Please design the rotating shaft that tunes a vacuum capacitor by drawing up a non-rotating lead screw. Heights run upward from the top of its thrust bearing.

- Bearing: the upper race has an 8 mm bore and is 1.5 mm thick.
- Housing: a 16.4 mm copper bore, from 0 to 13 mm, takes the coupling's side load.
- Screw: steel, M6 × 1, travel 21 mm. The 8.6 mm washer on its tip must stop with its underside at 10 mm. Washer and screw head are 6.4 mm high together and stay covered.
- Coupling hub: 12.7 mm bore, from 14.5 to 34.5 mm.

Room ends at 57 mm. The screw pulls down with 84 to 168 N, and only this holds the shaft in. A hand's 2 N m against an end stop raises it to 3.8 kN. Expect 600 rpm, 500,000 sweeps, grease, air and about 100 °C. Yearly need: 2,000.

Nut and shaft are one turned piece, so no joint between them can slip or add play. Phosphor bronze runs well on a greased steel screw. The outside has 5 µm of nickel; the thread is masked.

The M6 thread is 11.5 mm long, about 107 mm² of flank. That gives 168 / 107 = 1.6 MPa in use and 36 MPa when a hand forces the stop.

Above the thread the bore opens to 9 mm. The step, at 10 mm, stops the washer, which has 0.2 mm of air a side. At full travel the screw head reaches 10 + 6.4 + 21 = 37.4 mm, so the shaft ends at 38 mm.

The journal is 16.32 mm across, 0.08 mm under its housing, and 12.5 mm long to resist tilting. A groove 4 mm wide in its middle holds grease. Its lower face is the thrust shoulder, and a 7.96 mm spigot below centres the race. Thread, journal, spigot and shoulder are cut in one chucking, so they run true to each other. The hub's seat is 12.66 mm across.

CAD program (OpenSCAD, mm):

```openscad
// Adjusting nut. The hollow drive shaft. Its journal takes the coupling's side load into the bearing support.

$fn = 96;

RUN_GAP = 0.04;  // off the drive shaft, in hub and bearing
EDGE = 0.3;  // broken edges
CAN_H = 65;
BASE_RIM = 3;
SHOULDER_H = 6;
RING_H = 4;
RING_SEAT = 0.5;
INSULATOR_H = 31;
FLANGE_H = 8.5;
LEAD_D = 6;
BEARING_BORE = 8;
BEARING_H = 5;
RACE_H = 1.5;
BEARING_SEAT_D = 16.4;  // the thrust bearing floats in it; the nut's journal runs in it
JOURNAL_GAP = 0.08;
JOURNAL_H = 12.5;
GREASE_D = 15.5;
GREASE_W = 4;
BEARING_DEPTH = 18;
SHAFT_D = 12.7;
SHAFT_BORE = 9;
SHAFT_OUT = 25;
NUT_THREAD = 10;  // from the nut's shoulder to the step that stops the screw
SHOULDER_Z = BASE_RIM + CAN_H;
RING_Z = SHOULDER_Z + SHOULDER_H;
INSULATOR_Z = RING_Z + RING_H;
FLANGE_Z = INSULATOR_Z + INSULATOR_H + RING_H - RING_SEAT;
TOP_Z = FLANGE_Z + FLANGE_H;
BEARING_Z = TOP_Z - BEARING_DEPTH;
NUT_Z = BEARING_Z + BEARING_H;
NUT_H = TOP_Z + SHAFT_OUT - NUT_Z;
JOURNAL_D = BEARING_SEAT_D - JOURNAL_GAP;

module nut() {
    race_r = (BEARING_BORE - RUN_GAP) / 2;
    journal_r = JOURNAL_D / 2;
    grease_r = GREASE_D / 2;
    shaft_r = (SHAFT_D - RUN_GAP) / 2;
    bore_r = SHAFT_BORE / 2;

    rotate_extrude()
        polygon([
            // spigot in the bearing's race
            [LEAD_D / 2, -RACE_H],
            [race_r, -RACE_H],
            [race_r, 0],
            // journal, with its grease groove
            [journal_r - EDGE, 0],
            [journal_r, EDGE],
            [journal_r, (JOURNAL_H - GREASE_W) / 2],
            [grease_r, (JOURNAL_H - GREASE_W) / 2],
            [grease_r, (JOURNAL_H + GREASE_W) / 2],
            [journal_r, (JOURNAL_H + GREASE_W) / 2],
            [journal_r, JOURNAL_H - EDGE],
            [journal_r - EDGE, JOURNAL_H],
            // shaft
            [shaft_r, JOURNAL_H],
            [shaft_r, NUT_H - EDGE],
            [shaft_r - EDGE, NUT_H],
            // bore, down to the thread
            [bore_r + EDGE, NUT_H],
            [bore_r, NUT_H - EDGE],
            [bore_r, NUT_THREAD],
            [LEAD_D / 2, NUT_THREAD]
        ]);
}

nut();
```
